Tubes must lie in a mixer's tray without rolling, though the tray leans 20° in every direction in turn, up to 60 times a minute. Design the loose liner that holds them.

The tray's floor is flat, 260 x 300 mm, with corners of about 10 mm radius; its rim is 12 mm high, and the liner should not stand above it. The tubes are 15 ml conical ones: 16.9 mm across, 120 mm long, with caps 22 mm across and 12.5 mm long. At least 24 have to fit, lying across the tray's width, and a gloved hand should lift any one straight up. The load is 0.7 kg at most.

It gets blood, detergent and 70% ethanol on it, and is lifted out for washing. Yearly need: 2,000.

Soft studs hold a tube from both sides and let it go upward, and liquid can be rinsed out between them. EPDM grips the tubes and stands ethanol; sheet and studs are moulded together.

The sheet is 258 x 298 x 2 mm, 1 mm smaller than the floor all round, so it drops in and lifts out easily. On it stand 17 x 15 studs, 7.5 mm high, for a total of 9.5 mm, below the rim.

The rows are 20.2 mm apart. A 16.9 mm tube then drops between the studs and almost touches them on both sides, while its wider cap rides on their tips. Fourteen lanes with two tubes end to end make 28 places. Caps are wider than a lane, so tubes in neighbouring lanes lie head to tail: (22 + 16.9) / 2 = 19.5 mm fits within the pitch.

Each stud tapers from 6.6 to 3.2 mm and has a rounded tip. The taper guides a tube in and lets the mat leave its mould.

The model, in build123d:

```python
"""Mat."""

from build123d import *

TRAY_R = 13
MAT = (258, 298, 2)
STUD_PITCH, STUD_COUNT, STUD_D, STUD_TIP_D, STUD_H = (15, 20.2), (17, 15), 6.6, 3.2, 7.5
UP = (Align.CENTER, Align.CENTER, Align.MIN)

with BuildPart() as stud:
    Cone(STUD_D / 2, STUD_TIP_D / 2, STUD_H, align=UP)
    fillet(stud.edges().sort_by(Axis.Z)[-1], 1.3)
with BuildPart() as mat:
    with BuildSketch():
        RectangleRounded(*MAT[:2], TRAY_R - 4)
    extrude(amount=MAT[2])
    with Locations((0, 0, MAT[2])), GridLocations(*STUD_PITCH, *STUD_COUNT):
        add(stud.part)

result = mat.part
```
